Design the body of a tool drawer for a workshop bench; the bench has two, so 600 are made a year. The drawer runs in an opening 391 mm wide and 124 mm high, between two ball-bearing slides, each 12.7 mm thick and 450 mm long, rated at 25 kg the pair and giving 330 mm of travel. Each slide's runner has M4 threads at mid-height, 79 and 384 mm behind the cabinet's front face. A separate front panel, 1 mm thick with its face flush with the cabinet, closes the near end and is never taken off. The cabinet is 600 mm deep. Expect tap holders, keys and oily hands.

The slides fix the width: 391 - 2 x 12.7 = 365.6 mm outside. Height and length are free. At 96 mm high the box keeps 14 mm above and below in the opening, and at 470 mm long it runs just past the slides.

One blank of 1 mm DC01 is laser-cut, and the two sides and the back are bent up from the floor. The near end stays open for the front panel, which is welded on; the whole drawer is then coated at once. The back corners are left open, so the three bends need no corner notching beyond a plain cut.

Four 4.5 mm holes, two in each side, meet the runners' threads. The screws go in from inside the drawer. With 25 kg aboard they share 245 N, about 61 N each, so 1 mm sheet is enough there. The box weighs about 2.3 kg.

The part in CadQuery (millimetres):

```python
"""Drawer box."""

import cadquery as cq

CLEAR = {3: 3.4, 4: 4.5, 5: 5.5, 6: 6.6, 8: 9, 10: 11}  # ISO 273, medium

BEND_R = 1.5
OPENING_W = 391
PANEL_T = 1
DRAWER_L = 470
DRAWER_H = 96
SLIDE_T = 12.7
SLIDE_SETBACK = 14
DRAWER_SCREWS = (65, 370)
DRAWER_W = OPENING_W - 2 * SLIDE_T

corner = BEND_R + PANEL_T + 0.5

# floor and sides
length = DRAWER_L - corner - PANEL_T
inside = (
    cq.Workplane("XY", origin=(0, PANEL_T, PANEL_T))
    .box(DRAWER_W - 2 * PANEL_T, length, DRAWER_H, centered=(True, False, False))
    .edges("|Y and <Z")
    .fillet(BEND_R)
)
channel = (
    cq.Workplane("XY", origin=(0, PANEL_T, 0))
    .box(DRAWER_W, length, DRAWER_H, centered=(True, False, False))
    .edges("|Y and <Z")
    .fillet(BEND_R + PANEL_T)
    .cut(inside)
)

# back, with its flange under the floor's rear half
back_w = DRAWER_W - 2 * corner
room = (
    cq.Workplane("XY", origin=(0, DRAWER_L / 2 - PANEL_T, PANEL_T))
    .box(back_w, DRAWER_L / 2, DRAWER_H, centered=(True, False, False))
    .edges("|X and >Y and <Z")
    .fillet(BEND_R)
)
back = (
    cq.Workplane("XY", origin=(0, DRAWER_L / 2, 0))
    .box(back_w, DRAWER_L / 2, DRAWER_H, centered=(True, False, False))
    .edges("|X and >Y and <Z")
    .fillet(BEND_R + PANEL_T)
    .cut(room)
)

# slide screws, through both sides
screws = (
    cq.Workplane("YZ")
    .pushPoints([(SLIDE_SETBACK + at, DRAWER_H / 2) for at in DRAWER_SCREWS])
    .circle(CLEAR[4] / 2)
    .extrude(DRAWER_W / 2 + PANEL_T, both=True)
)

result = channel.union(back).cut(screws)
```
